When an electrolytic capacitor fails it makes gas, and this plug has to let it out before the can opens. Aim for a burst between 7 and 10 bar; below that it must stay tight.

It sits in the phenolic cover. Measured upwards from the cover's underside, the hole is 9 mm wide at the entry, narrows to 7 mm within 1 mm and ends at 4 mm. Above it is a 12 mm well, and a plate crosses 10.95 mm up; leave room for the plug to swell. Below the cover there is 10 mm of height, and the nearest rib is 9 mm from the hole's axis.

The plug is pushed in from below, by hand, and must stay put without glue. It meets glycol vapour at up to about 95 °C. The yearly need is 3,000.

Silicone keeps its stretch at 95 °C, and one moulding can be seal, fastener and bursting skin at once. I choose 60 Shore A.

A 12 mm flange, 2 mm thick, lies against the cover's underside, so gas pressure pushes it tighter. The shank is 7.4 mm in the 7 mm hole and seals by its squeeze. Above the hole a bead of 8.5 mm catches the edge by 0.75 mm a side, and its cone, narrowing to 6 mm, leads the plug in.

A 3.5 mm blind bore runs up from below and stops 1 mm short of the top. That skin is the part that bursts. I estimate about 8 bar, but a skin this thick for its width does not follow thin-membrane rules, so burst tests must settle it. The nose ends 6 mm up, which leaves 4.95 mm under the plate for it to balloon.

CAD program (CadQuery, mm):

```python
"""Vent plug."""

import cadquery as cq

VENT_D = 7
VENT_SEAT = 4
VENT_BORE, VENT_SKIN, VENT_TIGHT = 3.5, 1, 0.4
VENT_FLANGE_D, VENT_LIP, VENT_BEAD_D, VENT_NOSE_D, VENT_NOSE = 12, 2, 8.5, 6, 2

flange = cq.Workplane("XY").circle(VENT_FLANGE_D / 2).extrude(-VENT_LIP)  # gas pressure seats this flange
neck = cq.Workplane("XY").circle((VENT_D + VENT_TIGHT) / 2).extrude(VENT_SEAT)
nose = cq.Workplane(
    obj=cq.Solid.makeCone(VENT_BEAD_D / 2, VENT_NOSE_D / 2, VENT_NOSE, pnt=cq.Vector(0, 0, VENT_SEAT))
)  # leads the plug in; its middle is the skin that bursts
bore = (
    cq.Workplane("XY", origin=(0, 0, -VENT_LIP))
    .circle(VENT_BORE / 2)
    .extrude(VENT_LIP + VENT_SEAT + VENT_NOSE - VENT_SKIN)
)

plug = flange.union(neck).union(nose).cut(bore)
plug = plug.faces(">Z").edges().fillet(0.5)

result = plug
```
